A gas hose and a welding-wire conduit run up the outside of a robot's lower arm. We need something to guide them past its cover, twice per robot, 600 a year.

Datum: the cover's outer face, midway between two 4.5 mm holes that lie 40 mm apart across the arm. The cover is 3 mm sheet, with M4 lock nuts behind and button heads of 7.6 mm in front. The hose line crosses 31 mm above the datum. It runs along the arm and climbs away from the cover at 20° toward the elbow. Side by side, the two hoses need 17 mm, and they must slide lengthwise as the arm bends. They are threaded in from one end.

Take 100 N across the arm as the worst tug. The hoses must not chafe. Spatter is rare at this height.

The hoses have to slide, so I guide them in a closed ring and do not clamp them. Its bore is 20 mm, 3 mm more than the pair needs, and it is 26 mm long so that the hoses bear on a length. The wall is 5 mm.

The hoses bend over both mouths of the bore as they slide, and sharp edges there would chafe them. So both mouths are rounded to a 3 mm radius, which leaves 20 mm of the bore straight.

A bore at 20° to the foot would need a slide in a mould. For 600 a year I print the holder from PA12 powder, which needs no tool and no supports, and dye it black.

The foot is 52 × 30 × 6 mm with two 4.5 mm holes. A post of 10 × 17 mm joins it to the ring and leaves the screw heads free on both sides. A post 22 mm long, centred on the foot, would stand 2 mm past the lower mouth with a sharp edge. This one is 5 mm shorter at that end, and meets the ring 1 mm behind the mouth. The tug acts 25 mm above the foot: 100 × 25 / (17 × 10² / 6) = 9 MPa, low for PA12.

CAD program (CadQuery, mm):

```python
"""Hose holder. A foot, a post and a ring for the gas hose and the wire conduit."""

import cadquery as cq

CLEAR = {3: 3.4, 4: 4.5, 5: 5.5, 6: 6.6, 8: 9, 10: 11, 12: 13.5}

HOLDER_HOLES, HOLDER_FOOT, HOLDER_RING, HOLDER_TILT = 40, 6, (30, 20, 31), 20  # ring: outside, bore, height
HOLDER_BELL = 3  # radius of the bore's mouths, over which the hoses bend


foot = (
    cq.Workplane("XY")
    .box(HOLDER_HOLES + 12, 30, HOLDER_FOOT, centered=(True, True, False))
    .edges("|Z")
    .fillet(3)
    .faces(">Z")
    .workplane(origin=(0, 0, HOLDER_FOOT))
    .rarray(HOLDER_HOLES, 1, 2, 1)
    .hole(CLEAR[4])
)

post = (
    cq.Workplane("XY")
    .box(10, 17, HOLDER_RING[2] - 8, centered=(True, True, False))
    .edges("|Z")
    .fillet(2)
    .translate((0, 2.5, 0))  # ends behind the ring's lower mouth
)

across = cq.Workplane("XY", origin=(0, 0, HOLDER_RING[2])).transformed(rotate=(HOLDER_TILT + 90, 0, 0))
ring = across.circle(HOLDER_RING[0] / 2).extrude(13, both=True)
bore = across.circle(HOLDER_RING[1] / 2).extrude(16, both=True)

holder = (
    foot.union(post)
    .union(ring)
    .cut(bore)
    .edges("%CIRCLE")
    .filter(lambda edge: abs(edge.radius() - HOLDER_RING[1] / 2) < 0.01)
    .fillet(HOLDER_BELL)
)

result = holder
```
